Three handwheels on a small lathe have a loose steel grip that turns in the operator's hand. This part is the axle that holds the grip on the wheel.

- The wheels are aluminium, with an M6 hole tapped at least 13 mm deep, square to the wheel's face.
- The grip is a sleeve 47.8 mm long, bored 8 mm. Its outer end has a recess 10.5 mm wide and 5 mm deep.
- The grip must turn freely however hard the axle is tightened, with no more than 0.5 mm of end play.
- Nothing may stand out of the grip's end, where the palm rests.
- It is fitted from the outer end, with the grip already on it.
- The heaviest job, feeding a large drill, takes about 35 N at the middle of the grip.
- Hands and cutting oil touch it daily.
- 4,500 a year.

The grip has to stay loose while its axle is tight, so this is a shoulder screw. The 7.9 mm shank is drawn up against the wheel's face and is 43.1 mm long to the head. The grip measures 42.8 mm up to its recess, which leaves 0.3 mm of end play at any tightness.

The 10 mm head lies in the recess, 0.3 mm below the grip's end when the palm pushes the grip against the wheel and 0.6 mm when it is pulled out, and has a slot 1.5 mm wide for a screwdriver. The M6 end is 10 mm long. A groove 2 mm wide behind the thread lets the shoulder seat fully on the wheel.

That groove, 4.4 mm in diameter, is the weakest place. 35 N at 26 mm gives 910 N mm / 8.4 mm³, about 110 N/mm², even if the shoulder took none of it.

It is turned from free-cutting steel bar, with a centre hole in the thread's end to support the slim shank, and chromed against rust.

The model, in FreeCAD:

```python
"""Handle screw."""

import FreeCAD as App
import Part
from FreeCAD import Vector
from math import radians, tan

EDGE = 0.4
PITCH = {3: 0.5, 4: 0.7, 5: 0.8, 6: 1, 8: 1.25, 10: 1.5, 12: 1.75}
CENTRE_HOLE = 3
HANDLE_L = 48
SCREW_SLOT = 1.5


def turned(*profile):
    """Revolves a closed profile of (diameter, z) about z."""
    points = [Vector(d / 2, 0, z) for d, z in profile]
    face = Part.Face(Part.makePolygon(points + points[:1]))
    return face.revolve(Vector(0, 0, 0), Vector(0, 0, 1), 360)


def undercut(d):
    """The diameter of a thread's relief groove, DIN 76."""
    return round(d - 1.6 * PITCH[d], 1)


def centre_hole(z):
    return Part.makeCone(CENTRE_HOLE / 2, 0, CENTRE_HOLE / 2 / tan(radians(30)), Vector(0, 0, z))


def screw_slot(top):
    return Part.makeBox(20, SCREW_SLOT, 2, Vector(-10, -SCREW_SLOT / 2, top - 2))


def make_handle_screw():
    top = HANDLE_L - 0.5
    screw = turned(
        (0, -10),
        (6 - 2 * 0.6, -10),
        (6, -10 + 0.6),
        (6, -2),
        (undercut(6), -2),
        (undercut(6), 0),
        (7.9, 0),
        (7.9, HANDLE_L - 4.9),
        (10, HANDLE_L - 4.9),
        (10, top - EDGE),
        (10 - 2 * EDGE, top),
        (0, top),
    )
    return screw.cut(screw_slot(top)).cut(centre_hole(-10))


result = make_handle_screw()
Part.show(result)
```
